- Carries the two swinging jaws of a small gripper on top of its body. All sizes from the middle of the head's lower edge.
- Body tongue: 4.95 mm thick, 20 mm wide, 4.8 mm high; held by two 2 mm dowels, 10 mm long, at x ±7.7, height 2.4.
- Jaws: 2.2 mm thick, on 2 x 10 mm dowels at x ±6, height 9. They swing 15° out and 3° in. Their bars' inner edges stand at x ±5.9 when upright, and their arms reach the middle. They are fitted last, from the sides.
- Rod end in the middle: 6.5 mm round with flats 6 mm apart, holding a loose 6 mm cross pin. It must not turn, and its top rises to 12.5.
- Each jaw may bring 0.3 N m about any axis.
- 4,000 a year; -10 to 60 °C.

The jaws need side walls and a way in from both ends, so a 2.3 mm slot runs through the whole head except for a roof in the middle. That roof, 10.7 mm long and 2.5 mm thick, joins the two cheeks. If both jaws pry them apart with 300 N mm each, it sees 600/(10.7 x 2.5²/6) = 54 MPa, which 6061-T6 bears easily. Its ends clear the jaws by 0.2 mm when these are fully shut.

The head is milled from flat bar, 20 x 10 x 16 mm, and anodised. A pocket 6.3 mm across the flats keeps the rod end from turning and shuts the loose pin in, with 0.15 mm at each end. It is 13.5 mm deep, 1 mm more than the rod end's highest point.

The pin holes are reamed in line to 1.99 mm, so the dowels sit tight in both cheeks.

CAD program (build123d, mm):

```python
"""Head."""

from build123d import *

LEAD_IN = 0.3  # chamfer where one piece enters another
EDGE_BREAK = 0.1
WIDTH, THICKNESS, BODY_H = 20, 10, 30
HEAD_Z, SEAM = 25.2, 0.05  # the seam runs round shoulders and tongue: the fixing pins alone set the head's height
CHANNEL_W = 5
TONGUE_CHAMFER = 0.15
PIN_D = 2
PIN_SINK_D = 2.6
PIN_EXIT_D = 2.2  # at the head's back the holes are only deburred
DRIVE_PIN_L = 6
PIN_PRESS = 0.01  # in the head's cheeks only
PIN_HOLE_D = PIN_D - PIN_PRESS
FIX_PITCH, FIX_RISE = 15.4, 2.4
PIVOT_PITCH, PIVOT_RISE = 12, 9
HEAD_H, HEAD_R = 16, 3
CHANNEL_H = BODY_H + SEAM - HEAD_Z
SLOT_W, ROOF_L = 2.3, 10.7
ROOF_T = 2.5
POCKET_L, POCKET_R = 6.5, 2.1  # clocks the clevis by its flats, and pilots the head onto the tongue
POCKET_GAP = 0.15  # at each flat and each end of the drive pin
POCKET_W = DRIVE_PIN_L + 2 * POCKET_GAP
MARK_X, MARK_D = -4, 0.5
MARK_DEPTH = 0.6


def pair(pitch, height):
    return [(-pitch / 2, height), (pitch / 2, height)]


def both_faces(thickness):
    """The front and the back face of a slab that stands upright about y = 0."""
    return [Plane((0, side * thickness / 2, 0), x_dir=(-side, 0, 0), z_dir=(0, side, 0)) for side in (-1, 1)]


with BuildPart() as head:
    with BuildSketch(Plane.XZ) as outline:
        Rectangle(WIDTH, HEAD_H, align=(Align.CENTER, Align.MIN))
        fillet(outline.vertices().group_by(Axis.Y)[-1], HEAD_R)
    extrude(amount=THICKNESS / 2, both=True)
    cheeks = head.faces().filter_by(Axis.Y)
    chamfer(cheeks.edges(), EDGE_BREAK)

    # Pocket for the clevis, with a lead-in at its mouth
    with BuildSketch():
        RectangleRounded(POCKET_L, POCKET_W, POCKET_R)
    extrude(amount=HEAD_H - ROOF_T, mode=Mode.SUBTRACT)
    chamfer(head.faces().sort_by(Axis.Z)[0].inner_wires()[0].edges(), LEAD_IN)

    # Channel for the tongue, with its chamfered mouth
    with BuildSketch(Plane.YZ):
        Rectangle(CHANNEL_W, CHANNEL_H, align=(Align.CENTER, Align.MIN))
        Trapezoid(CHANNEL_W + 2 * TONGUE_CHAMFER, TONGUE_CHAMFER, 45, align=(Align.CENTER, Align.MIN))
    extrude(amount=WIDTH / 2, both=True, mode=Mode.SUBTRACT)

    # The jaws' slot runs all round the roof; the saw leaves its corners square
    with BuildSketch(Plane.XZ):
        Rectangle(WIDTH, HEAD_H, align=(Align.CENTER, Align.MIN))
        with Locations((0, HEAD_H)):
            Rectangle(ROOF_L, ROOF_T, align=(Align.CENTER, Align.MAX), mode=Mode.SUBTRACT)
    extrude(amount=SLOT_W / 2, both=True, mode=Mode.SUBTRACT)

    front, back = both_faces(THICKNESS)
    for face, sink_d in ((front, PIN_SINK_D), (back, PIN_EXIT_D)):
        with Locations(face):
            with Locations(pair(PIVOT_PITCH, PIVOT_RISE) + pair(FIX_PITCH, FIX_RISE)):
                CounterSinkHole(PIN_HOLE_D / 2, sink_d / 2, THICKNESS, 90)
    with Locations(front):
        with Locations((MARK_X, PIVOT_RISE)):
            Hole(MARK_D / 2, MARK_DEPTH)

result = head.part
```
